We need the stiffener for the front cover of an A4 file. It is glued inside a 0.3 mm card wrap, whose front panel is 320 mm high and runs 280 mm from the spine crease to the fore edge. The wrap folds at that crease to a 4 mm outside radius, turning 52° when shut, and the stiffener must not hinder the fold.

Two metal eyelets pass through it. Their barrels measure 39.6 mm across the cover by 8.1 mm up it, with 3.3 mm corner radii. Their centres are 29.5 mm from the crease and 40 mm above and below mid-height. The eyelets will be made to suit your thickness.

The cover is pulled open at its fore edge with up to 10 N. Keep the part under 130 g. It lives in dry offices. Quantity: 1,000,000 a year.

A flat, light panel with two openings suits die-cut lined greyboard. At 1.7 mm thick and about 0.7 g/cm³ it weighs roughly 105 g.

The fold uses 4 × tan 26° = 2 mm of wrap on each side of the crease. I therefore stop the board 2 mm short, which makes it 278 mm wide. It keeps the wrap's full 320 mm height, and its corners are rounded to 2 mm.

The slots match the eyelet barrels, 39.6 × 8.1 mm. Measured from the board's own spine-side edge, their centres are at 27.5 mm. That leaves 7.7 mm of board between each slot and that edge, enough to cut cleanly and to give the eyelet's clinch something to hold.

The model, in OpenSCAD:

```openscad
// Front board. The origin is the board's middle, 141 mm from the crease; x runs toward the fore edge, y up the cover.

$fn = 96;

HEIGHT = 320;
CORE = 1.7;
LEAF_LENGTH = 280;
CORNER_R = 2;
SETBACK = 2;  // of each board from its crease
LEAF_W = LEAF_LENGTH - SETBACK;
LEAF_S = SETBACK + LEAF_W / 2;  // the middle of a cover's board
RIM_T = 0.3;
EYELET_L = 44;
EYELET_W = 12.5;
EYELET_R = 5.5;
EYELET_RIM = 2.5;
EYELET_S = 29.5;  // from the crease
PITCH = 80;  // ISO 838: 6 mm holes, 80 apart, 12 from the paper's edge
EYELETS = [for (side = [1, -1]) [EYELET_S, side * PITCH / 2]];
FRONT_HOLES = [for (e = EYELETS) [e[0] - LEAF_S, e[1]]];

slot_l = EYELET_L - 2 * (EYELET_RIM - RIM_T);
slot_w = EYELET_W - 2 * (EYELET_RIM - RIM_T);
slot_r = EYELET_R - EYELET_RIM + RIM_T;

module rounded_rect(l, w, r) {
    offset(r = r)
        square([l - 2 * r, w - 2 * r], center = true);
}

module holes() {
    for (p = FRONT_HOLES)
        translate(p)
            rounded_rect(slot_l, slot_w, slot_r);
}

module panel() {
    linear_extrude(height = CORE)
        difference() {
            rounded_rect(LEAF_W, HEIGHT, CORNER_R);
            holes();
        }
}

panel();
```
